Under a robot's serving tray is a steel frame that needs closing from below, so that spills don't drip through and guests don't see the inside. The frame is a rim of 486 x 340 mm with 18 mm corners, and three 25 mm wide bars from front to back, at the middle and 172 mm to each side. A 3 mm steel plate, 57 x 50 mm and tapped M4, joins each outer bar to the rim. All their undersides are level.

From the frame's centre, x sideways and y backward, four 12 mm metal spacers pass at x ±172, y 84 and −36. They carry the tray's load, which must not go through this part. Four M4 screws pass up into the frame at x ±228, y 11 and −17, and hold a small touch box of a few hundred grams under each side. It is wiped with wet cloths. 300 a year.

This is a lid and not a structure: the spacers and bars take the food's weight. A flat sheet is enough, and a CNC router cuts outline and holes in one go with no mould. A laser won't do: it melts and chars the edge of ABS, and the fumes contain hydrogen cyanide.

ABS doesn't rust under wet cloths and takes an elastic adhesive, which bonds it to the bars and seals it to the rim. At 3 mm it spans the 147 mm between bars without drumming much, and gives the M4 screws something firm to clamp.

The outline equals the rim's, 486 x 340 mm with 18 mm corners, so no edge stands out to catch a sleeve.

The spacer holes are 14 mm, 1 mm clear all round. The screws there clamp metal against metal, and the plastic can't creep and loosen them. The touch boxes' screws pass through 4.5 mm holes.

CAD program (CadQuery, mm):

```python
"""Tray pan."""

import cadquery as cq

SIDES = (1, -1)
CLEAR = {3: 3.4, 4: 4.5, 5: 5.5, 6: 6.6, 8: 9}  # clearance holes
STRIP = 3
ARM_X = 172
SPACER_D = 12
TRAY_W, TRAY_D, TRAY_R, TRAY_Y = 486, 340, 18, -254
PAN_T = 3
BAR_YS = (-170, -290)
BOX_Y = -257
BOX_TAB_HOLE = 18
BOX_TAB_SCREWS = 28
BOX_X = TRAY_W / 2 + STRIP
TRAY_SCREWS = [(s * ARM_X, y) for s in SIDES for y in BAR_YS]
TAB_SCREWS = [(s * (BOX_X - BOX_TAB_HOLE), BOX_Y + t * BOX_TAB_SCREWS / 2) for s in SIDES for t in SIDES]

result = (
    cq.Workplane("XY")
    .rect(TRAY_W, TRAY_D)
    .extrude(PAN_T)
    .edges("|Z")
    .fillet(TRAY_R)
    .faces("<Z")
    .workplane(origin=(0, 0, 0), invert=True)
    .pushPoints([(x, TRAY_Y - y) for x, y in TRAY_SCREWS])  # the spacers pass through, so that the screws clamp metal only
    .circle(SPACER_D / 2 + 1)
    .cutThruAll()
    if False
    else cq.Workplane("XY")
    .rect(TRAY_W, TRAY_D)
    .extrude(PAN_T)
    .edges("|Z")
    .fillet(TRAY_R)
    .cut(
        cq.Workplane("XY")
        .pushPoints([(x, y - TRAY_Y) for x, y in TRAY_SCREWS])  # the spacers pass through, so that the screws clamp metal only
        .circle(SPACER_D / 2 + 1)
        .extrude(PAN_T)
    )
    .cut(
        cq.Workplane("XY")
        .pushPoints([(x, y - TRAY_Y) for x, y in TAB_SCREWS])
        .circle(CLEAR[4] / 2)
        .extrude(PAN_T)
    )
)
```
